- Closes the open side of the strut in a robot's upper arm, so that the arm doesn't twist under load.
- The strut is an aluminium channel, 40 mm wide and 18.5 mm deep inside, with side walls of 5.5 mm and a back of 5 mm.
- Datum: the strut's foot and its middle line. The walls have M2.5 threads 17.25 mm to either side, at 20, 50, 80 and 110 mm from the foot.
- A drive 52 mm across is centred 153 mm from the foot.
- A round cover encloses everything, with 34.5 mm of radius inside. The lid's seat lies 4 mm off its axis.
- Torque along the strut: 7.7 N·m rated, 19 N·m peak. The hand is about 350 mm from the elbow.
- 40 a year.

An open channel of this size is soft in torsion. Over 100 mm, 7.7 N·m would twist it by about 0.45°, which is nearly 3 mm at the hand. A lid turns it into a closed box with a torsion constant almost twenty times as large, so the lid is a working part and not a dust cover.

Little thickness is needed. The shear flow at rated torque is 7,700 / (2 × 759) = 5 N/mm, or 2.5 MPa in 2 mm of 5052 sheet. What counts is the joint: all eight screws are used, and at a pitch of 30 mm each passes about 150 N.

The plate is 41 x 100 mm, wide enough to cover both walls. It ends 12 mm before the elbow's drive. It is flat, so it is only laser-cut and tumbled.

CAD program (build123d, mm):

```python
"""Strut lid."""

from collections import namedtuple
from functools import cache
from build123d import *

UPPER_ARM = 255
UPPER_DROP = 102
Module = namedtuple("Module", "size d race gear seat spigot length stator bearing tube case out dowel flange stack plate ratio rated peak watts grams")
J14 = Module(14, 52, 6, 17, 36, 0, 48, (38, 24, 12), (6801, 12, 21, 5), (8, 6.5, 9), (3, 4, 45), (3, 4, 29), (3, 8), 36, 36, 5, 100, 7.7, 19, 120, (180, 80, 28, 6))
CLEAR = {2: 2.4, 2.5: 2.9, 3: 3.4, 4: 4.5, 5: 5.5, 6: 6.6, 8: 9}
Z = Vector(0, 0, 1)


def grid(xs, ys, zs):
    return [(x, y, z) for x in xs for y in ys for z in zs]


def both(value):
    return -value, value


def outline(points, plane=Plane.XY, radius=0):
    """A polygon; a point's third number, or else radius, rounds that corner."""
    with BuildSketch() as sketch:
        with BuildLine():
            Polyline(*[p[:2] for p in points], close=True)
        make_face()
        for p in points:
            if r := (p[2] if len(p) > 2 else radius):
                fillet(sketch.vertices().sort_by_distance((*p[:2], 0))[0], r)
    face = sketch.face()
    return plane * (face if face.normal_at().Z > 0 else -face)


def panel(xs, ys, plane=Plane.XY, radius=0):
    return outline([(xs[0], ys[0]), (xs[1], ys[0]), (xs[1], ys[1]), (xs[0], ys[1])], plane, radius)


def block(xs, ys, zs, radius=0, mode=Mode.ADD):
    extrude(panel(xs, ys, Plane.XY.offset(min(zs)), radius), abs(zs[1] - zs[0]), mode=mode)


def posts(points, way, d, length, mode=Mode.ADD):
    add([Solid.make_cylinder(d / 2, length, Plane(origin=p, z_dir=way)) for p in points], mode=mode)


def holes(points, way, d, depth):
    posts(points, way, d, depth, Mode.SUBTRACT)


Strut = namedtuple("Strut", "on holds length half neck")
UPPER_STRUT = Strut(J14, J14, UPPER_ARM - UPPER_DROP, 20, 20)
CHANNEL_WALL = 5.5
STRUT_LID_T = 2
STRUT_LID_SCREWS = grid(both(UPPER_STRUT.half - CHANNEL_WALL / 2), (20, 50, 80, 110), [0])


@cache
def make_strut_lid():
    (_, first, _), (_, last, _) = STRUT_LID_SCREWS[0], STRUT_LID_SCREWS[-1]
    with BuildPart() as p:
        block(both(UPPER_STRUT.half + 0.5), (first - 5, last + 5), (0, STRUT_LID_T), 3)
        holes(STRUT_LID_SCREWS, Z, CLEAR[2.5], STRUT_LID_T)
    return p.part


result = make_strut_lid()
```
